- A fixed post on the side of a sealed camera carrier; a lifting link swings at its outer end.
- Datum: carrier's side face. There, an M6 through-thread in an 11 mm wall opens into the dry inside. Round it is a recess 10 mm wide and 1.2 deep for a 7 x 1.5 O-ring.
- Link: 5 mm thick, inner face 24.8 mm out, with a bush flange 1 mm thick on that face.
- The link turns on a standard shoulder screw: shoulder 8 x 10, thread M6 x 11.
- Load: up to 150 N across the post at the link's middle in normal lifting; several times more if the camera jams near the top of its travel.
- Submerged in sewage. Four per crawler, 600 a year.

Water must not follow the screw inside, so the post is blind: its outer thread stops in solid metal, and its foot closes the O-ring's recess.

I turn it from 303 stainless, 14 mm thick. The load acts 27.3 mm out and bends the foot with 4.1 N m. An M6 stud alone would be badly stressed by that, but a 14 mm shoulder pulled tight on the carrier takes it by contact. Whether it also survives a jammed camera is to be tested. The 12 mm flats near the outer end are there to tighten it. A relief behind the thread lets the shoulder seat fully.

The body is 23.7 long, 0.1 short of the bush. The screw's shoulder is longer than link and bush need, so it sinks 3.7 mm into an 8 mm counterbore. That carries the side load on the shoulder instead of the thread, and leaves the link 0.3 mm of play in all.

The model, in CadQuery:

```python
"""Carrier pivot."""

import cadquery as cq

PITCH = {1.6: 0.35, 2: 0.4, 2.5: 0.45, 3: 0.5, 4: 0.7, 5: 0.8, 6: 1, 8: 1.25}
PLAY = 0.1
LINK_T = 5
LINK_X = 55.8
PIVOT_D = 8
POST_D = 14
POST_FLATS = 12
POST_THREAD = 9
POST_SHOULDER = 10
CARRIER_W = 62


def lathe_section(*points):
    """Half section through (diameter, z) points."""
    return cq.Workplane("XZ").polyline([(d / 2, z) for d, z in points]).close()


def tapped(m, depth):
    """A blind thread, its tapping drill two pitches deeper, and the drill's point."""
    core, end = round(m - PITCH[m], 2), depth + 2 * PITCH[m]
    return lathe_section(
        (0, 0), (m, 0), (m, -depth), (core, -depth), (core, -end), (0, -end - 0.182 * core)
    ).revolve(360, (0, 0), (0, 1))


PIVOT_L = LINK_X - 1 - PLAY - CARRIER_W / 2
PIVOT_FLOOR = LINK_X + LINK_T + 2 * PLAY - CARRIER_W / 2 - POST_SHOULDER


def make_carrier_pivot():
    """Screws into the carrier on an O-ring, and takes a link's shoulder screw in its blind end."""
    post = lathe_section(
        (0, -POST_THREAD),
        (4.6, -POST_THREAD),
        (6, 0.7 - POST_THREAD),
        (6, -1.5),
        (4.7, -1.5),
        (4.7, 0),
        (POST_D - 0.6, 0),
        (POST_D, 0.3),
        (POST_D, PIVOT_L),
        (0, PIVOT_L),
    ).revolve(360, (0, 0), (0, 1))
    return (
        post.faces(">Z")
        .workplane(origin=(0, 0, PIVOT_L))
        .hole(PIVOT_D, PIVOT_L - PIVOT_FLOOR)
        .cut(tapped(6, PIVOT_L - PIVOT_FLOOR + 12.5).translate((0, 0, PIVOT_L)))
        .pushPoints([(s * (POST_FLATS / 2 + 1), 0) for s in (1, -1)])
        .rect(2, POST_D)
        .cutBlind(-8)
    )


result = make_carrier_pivot()
```
